Each motor of a small quadcopter sits under the end of an arm, whose root is clamped between two plates.

Datum: inner bolt, u outward along the arm, v across, mm.

- M3 bolts pass at (0, 0) and (40, 0). The plates end at u = 47.
- The motor's axis is at (127, 6.5). It hangs on four M3 screws put in from above, on a 19 mm circle. Its bell is 33.6 mm across. The screw in its shaft's end, 5.6 mm across with its washer, turns close under the arm and must stay reachable.
- Thrust: 13 N upward at the motor. The tip may move 0.5 mm.
- The arm sets the gap between the plates. Nut heads of 1.5 mm face each other there from both plates and must not touch.
- One such nut, 5.6 mm across, stands at (-11.8, 1.2).
- Two arms of each craft are mirror images of the other two.
- The arm should survive a tip-over.
- 800 a year.

Stiffness sets the thickness. The free lever is 127 - 47 = 80 mm and the mean width about 18 mm. At 4 mm thick the tip moves 13 × 80³ / (3 × 71,000 × 95) = 0.33 mm. At 3 mm it would move 0.78 mm, and the facing nut heads would touch.

Stress is low: 13 × 116 / (9 × 4² / 6) = 63 MPa beside the root's window, even without help from the plates. I still choose 7075-T6, because it yields at nearly twice the stress of 6061 when the craft tips over.

The arm is routed from plate with every hole straight through. Being flat on both faces, it turns over to serve the other hand, so one part covers all four places.

The pad is 34 mm wide, as wide as the motor's bell, with a 7.5 mm hole over the shaft's screw. The root widens to about 24 mm between the plates, and a window there removes metal where the plates help carry the load. The inner end stops 7 mm past the bolt, 2 mm short of the nut.

The part in OpenSCAD (millimetres):

```openscad
// Arm. x is u and y is v, but from the craft's centre: the inner bolt, the brief's datum, is at (33, 2.5). z = 0 is at mid-thickness.

$fn = 180;

M3_CLEAR = 3.2;
ARM_T = 4;
MOTOR_UV = [160, 9];
ROOT_BOLT_UV = [73, 2.5];
INNER_BOLT_UV = [33, 2.5];
MOTOR_PCD = 19;
PAD_HOLE = 7.5;
ARM_EDGE = -8;
STUB_END = 80;
STUB_EDGE = 11;
STUB_FLARE = [60, 16.6];
PAD_EDGE = 26;
PAD_CORNER = 171.5;
PAD_TIP = 177;
PAD_R = 4;
// corners as [x, y, radius]
ARM_OUTLINE = [
    [PAD_CORNER, PAD_EDGE, 0], [150, PAD_EDGE, 4], [138.5, 8.6, 4],
    [STUB_END, STUB_EDGE, 6], [STUB_FLARE.x, STUB_FLARE.y, 3], [44, 11, 6],
    [26, 9, 2], [26, -3, 2], [32, ARM_EDGE, 4], [PAD_CORNER, ARM_EDGE, 0]
];
ARM_WINDOW = [[38, -3.5], [67, -3.5], [67, 10], [57, 10], [38, 5]];  // between the plates
WINDOW_R = 2.5;

// The pad's end: an arc through both pad corners and the tip, blended into the edges by PAD_R.
half_pad = (PAD_EDGE - ARM_EDGE) / 2;
tip_rise = PAD_TIP - PAD_CORNER;
tip_r = (half_pad * half_pad + tip_rise * tip_rise) / (2 * tip_rise);
tip_centre = [PAD_TIP - tip_r, MOTOR_UV.y];
tip_angle = asin((half_pad - PAD_R) / (tip_r - PAD_R));
blend_x = tip_centre.x + (tip_r - PAD_R) * cos(tip_angle);

function unit(v) = v / norm(v);
function xy(c) = [c.x, c.y];

function arc(centre, r, start, sweep) =
    let (steps = max(2, ceil($fn * abs(sweep) / 360)))
    [for (i = [0:steps])
        let (t = start + sweep * i / steps)
        centre + r * [cos(t), sin(t)]];

// The arc that rounds corner c, between its neighbours, to the radius c[2].
function bend(before, c, after) =
    let (
        a = unit(xy(c) - xy(before)),
        b = unit(xy(after) - xy(c)),
        side = sign(a.x * b.y - a.y * b.x),
        turn = acos(a * b),
        start = xy(c) - a * c[2] * tan(turn / 2),
        out = side * [a.y, -a.x]
    )
    arc(start - out * c[2], c[2], atan2(out.y, out.x), side * turn);

module outline() {
    polygon(concat(
        [for (k = [1:len(ARM_OUTLINE) - 2])
            each bend(ARM_OUTLINE[k - 1], ARM_OUTLINE[k], ARM_OUTLINE[k + 1])],
        arc([blend_x, ARM_EDGE + PAD_R], PAD_R, -90, 90 - tip_angle),
        arc(tip_centre, tip_r, -tip_angle, 2 * tip_angle),
        arc([blend_x, PAD_EDGE - PAD_R], PAD_R, tip_angle, 90 - tip_angle)
    ));
}

module window(corners) {
    offset(r = WINDOW_R) offset(delta = -WINDOW_R) polygon(corners);
}

module arm() {
    linear_extrude(height = ARM_T, center = true)
        difference() {
            outline();
            window(ARM_WINDOW);
            translate(MOTOR_UV) {
                circle(d = PAD_HOLE);
                for (angle = [45:90:315])
                    rotate(angle) translate([MOTOR_PCD / 2, 0]) circle(d = M3_CLEAR);
            }
            for (uv = [ROOT_BOLT_UV, INNER_BOLT_UV])
                translate(uv) circle(d = M3_CLEAR);
        }
}

arm();
```
